- This part holds the motor of a robot joint between its reducer and its brake. 900 a year.
- Datum: the reducer's flange face; distances run backward along the axis.
- Reducer: body 86 mm, 17 mm deep; flange 110 mm, with eight M4 screws on a 102 mm circle, the first at 22.5 degrees, that go on into the robot's frame. The frame's face lies at 4 mm and has a 92 mm bore.
- Stator, bonded: 85 mm outside, from 23.5 to 36.5 mm; its coil ends are 80.6 mm across and reach 5.5 mm further.
- Rotor: 0.6 mm air gap; rear bearing 42 mm outside, from 43 to 50 mm.
- Brake: 83 mm flange on a face at 51 mm; three M3 posts on a 74 mm circle, at 90, 210 and 330 degrees.
- Motor leads: leave backward at radius 37 mm, at 270 degrees, through a bush for a 6.1 mm hole.
- Torque: 3 N m from the stator, 2.5 N m from the brake; the reducer's peak of 204 N m crosses the flange into the frame.

The torques from stator and brake are small; the 0.6 mm air gap is what matters. Reducer, stator and bearing must share one axis, so all three seats open to the front and are turned in one chucking from 6061-T6 bar.

From the front the bore steps down: 86.03 mm for the reducer, 85.05 mm for the stator with room for adhesive, 82.2 mm round the coil ends, then 42.03 mm for the bearing. The step behind the stator is its stop. A 1 mm lip at the back stops the bearing.

Outside, a 4 mm flange is clamped between reducer and frame by the reducer's own screws, so the housing needs none. The reducer's 204 N m cross this flange by friction: eight screws of class 12.9 at about 6 kN each, with a friction of 0.15 at a radius of 51 mm, hold 367 N m. Behind it, 91.97 mm fits the frame's bore, and then the body drops to 90 mm, which leaves 2.5 mm round the stator.

The end wall is 8 mm thick where bearing, posts and brake need it. Outside the 84 mm brake seat it is cut back to 3.5 mm to save weight. The mill adds the holes for flange, posts and leads.

The part in FreeCAD (millimetres):

```python
"""Motor housing 25. The reducer's flange face is z = 0; backward is -Z."""

import math
import FreeCAD as App
import Part
from FreeCAD import Vector

SLIP = 0.03
GLUED = 0.05
LEAD_IN = 0.4
CLEAR = {2: 2.4, 2.5: 2.9, 3: 3.4, 4: 4.5, 5: 5.5, 6: 6.6, 8: 9}
END_WALL = 3.5


class LARGE:
    bearing = (30, 42, 7)
    post_circle = 74
    post_angle = -30
    post = 3
    board = 84
    lead_at = 37
    lead = 6.1


class S25:
    """One size of joint module, with the stations along its axis."""
    rear = LARGE
    od = 110
    circle = 102
    count = 8
    screw = (4, 25)
    body = 86
    depth = 17
    case = 92
    lip = 4
    stator = 85
    stack = 13
    winding = 5.5
    rim = 2.2
    stack_z = -depth - 1 - winding - stack
    wall_z = stack_z - winding - 1
    back_z = wall_z - rear.bearing[2] - 1


def ring(d, count, start=None):
    """A bolt circle, straddling the X axis unless it has a start angle."""
    turns = [math.radians((180 / count if start is None else start) + 360 * k / count) for k in range(count)]
    return [(d / 2 * math.cos(t), d / 2 * math.sin(t)) for t in turns]


def spun(*profile):
    """A solid of revolution about Z through corners (radius, z)."""
    points = [Vector(r, 0, z) for r, z in profile]
    face = Part.Face(Part.makePolygon(points + points[:1]))
    return face.revolve(Vector(0, 0, 0), Vector(0, 0, 1), 360)


def drill(points, d, low, depth):
    """Hole tools that rise from z = low."""
    return [Part.makeCylinder(d / 2, depth, Vector(x, y, low)) for x, y in points]


def post_holes(rear):
    return [ring(rear.post_circle, 1, angle)[0] for angle in (90, 180 - rear.post_angle, rear.post_angle)]


s = S25

case, skirt, pilot, stator = (s.case - SLIP) / 2, min(s.stator + 5, s.case - 0.4) / 2, (s.body + SLIP) / 2, (s.stator + GLUED) / 2
step, cave, race = -s.depth - 0.5, s.stator / 2 - s.rim + 0.8, (s.rear.bearing[1] + SLIP) / 2
boss = s.rear.board / 2
rebate = [(skirt, s.wall_z - END_WALL), (boss, s.wall_z - END_WALL)]

housing = spun(
    (pilot + LEAD_IN, 0), (s.od / 2, 0), (s.od / 2, -s.lip), (case, -s.lip), (case, step - 2.5), (skirt, step - 3),
    *rebate, (boss, s.back_z + LEAD_IN), (boss - LEAD_IN, s.back_z),
    (race - 1.2, s.back_z), (race - 1.2, s.back_z + 1), (race, s.back_z + 1), (race, s.wall_z - 0.3), (race + 0.3, s.wall_z),
    (cave, s.wall_z), (cave, s.stack_z),
    (stator, s.stack_z), (stator, step - 0.4), (stator + 0.25, step), (pilot, step), (pilot, -LEAD_IN))

holes = drill(ring(s.circle, s.count), CLEAR[s.screw[0]], -s.lip, s.lip)
holes += drill(post_holes(s.rear), s.rear.post, s.back_z, s.wall_z - s.back_z)
holes += drill([(0, -s.rear.lead_at)], s.rear.lead, s.back_z, s.wall_z - s.back_z)

result = housing.cut(holes)
Part.show(result)
```
